- Where it goes: on the plywood board of a tilting marble game, as an L-shaped barrier between lanes.
- Centre lines, in mm: (0, 0) to (29.5, 0) to (29.5, -55.5).
- Holes for fixing, 2.7 mm through the 3 mm board: at (0, 0) and (29.5, -55.5). Nothing may stand out below.
- Trap holes, 13.5 mm: centres at (18, -13), (18, -56), (41, 9) and (41, -42). Their edges must stay free.
- What hits it: a 12 mm steel ball, 7 g, at up to about 0.6 m/s, from both sides. It must stay in its lane.
- Quantity and place: 20 a year, used indoors.

The nearest trap holes lie 11.5 mm from the long leg. A barrier 5 mm wide leaves 11.5 - 6.75 - 2.5 = 2.25 mm of board beside them, enough to keep their edges whole.

Height follows from the ball. Its centre runs at 6 mm, but with the top edges rounded by 2.2 mm the upright side ends at 4.3 mm. The ball meets the round, asin(1.7 / 8.2) = 12° below its centre, so a hit also lifts it. Of 0.6 m/s, 0.6 x sin 12° = 0.12 m/s is left up the round, and the ball's spin adds at most 2/7 x (0.6 - 0.12) = 0.14 m/s. At 0.26 m/s it rolls up 0.7 x 0.26² / 9.81 = 0.0048 m, or 4.8 mm. To get over it would have to rise 6.5 mm, or 5.4 mm with the board tilted 8° toward the barrier, so 6.5 mm of barrier stops it.

Both legs are one piece, printed in resin with the pegs down. The corner is closed, and two pegs do for both legs. They stand at the free ends, 63 mm apart, where they hold the angle best and where a knock would otherwise lift the glue first. At 2.5 mm they have 0.2 mm of play in their holes; at 2.8 mm long they end just inside the board. The legs' ends are half round, so the ball rolls round them without catching.

The part in build123d (millimetres):

```python
"""Maze front left corner."""

from build123d import *

LEAD_IN = 0.3
LANE = 23
WALL_W, WALL_H, WALL_R = 5, 6.5, 2.2
PEG_D = 2.5
PEG_L = 2.8
START_Y = 89                                # the wall along the first lane
SHAPES = {"spine": [[(LANE, 5.5), (LANE, 112)], [(LANE, 69.5), (41.5, 69.5)], [(LANE, 41), (69.5, 41)], [(LANE, START_Y), (-2 * LANE, START_Y), (-2 * LANE, 66.5)]],
          "back step": [[(-LANE, 70.5), (-LANE, 42), (-2 * LANE, 42), (-2 * LANE, 28)]],
          "front step": [[(2 * LANE, -24.5), (2 * LANE, -41), (3 * LANE, -41), (3 * LANE, -89.5)]],
          "back left corner": [[(-4 * LANE, 60.5), (-4 * LANE, 23), (-121.5, 23)]],
          "front left corner": [[(-121.5, -36), (-4 * LANE, -36), (-4 * LANE, -91.5)]],
          "middle corner": [[(-LANE, 15.5), (-LANE, -35), (0.5, -35)]],
          "front corner": [[(-2 * LANE, -90.5), (-2 * LANE, -56.5), (-22.5, -56.5)]],
          "finish corner": [[(5 * LANE, 32.5), (5 * LANE, -12.5), (134.5, -12.5)]],
          "tee": [[(3 * LANE, 19.5), (3 * LANE, -18.5)], [(3 * LANE, -6.5), (45.5, -6.5)]],
          "hook": [[(3 * LANE, 62), (3 * LANE, 76), (4 * LANE, 76), (4 * LANE, 10.5)]]}
UNDER_Z = (Align.CENTER, Align.CENTER, Align.MAX)


def maze_wall(runs, origin=(0, 0)):
    """A round-topped wall along centre lines, with a peg under each far end."""
    runs = [[Vector(*p) - Vector(*origin) for p in run] for run in runs]
    with BuildPart() as wall:
        with BuildSketch():
            for run in runs:
                for a, b in zip(run, run[1:]):
                    SlotCenterPoint((a + b) / 2, b, WALL_W)
        extrude(amount=WALL_H)
        fillet(wall.edges().group_by(Axis.Z)[-1], WALL_R)
        with Locations(runs[0][0], runs[-1][-1]):
            Cylinder(PEG_D / 2, PEG_L, align=UNDER_Z)
        chamfer(wall.edges().group_by(Axis.Z)[0], LEAD_IN)
    return wall.part


name = "front left corner"

result = maze_wall(SHAPES[name], SHAPES[name][0][0])
```
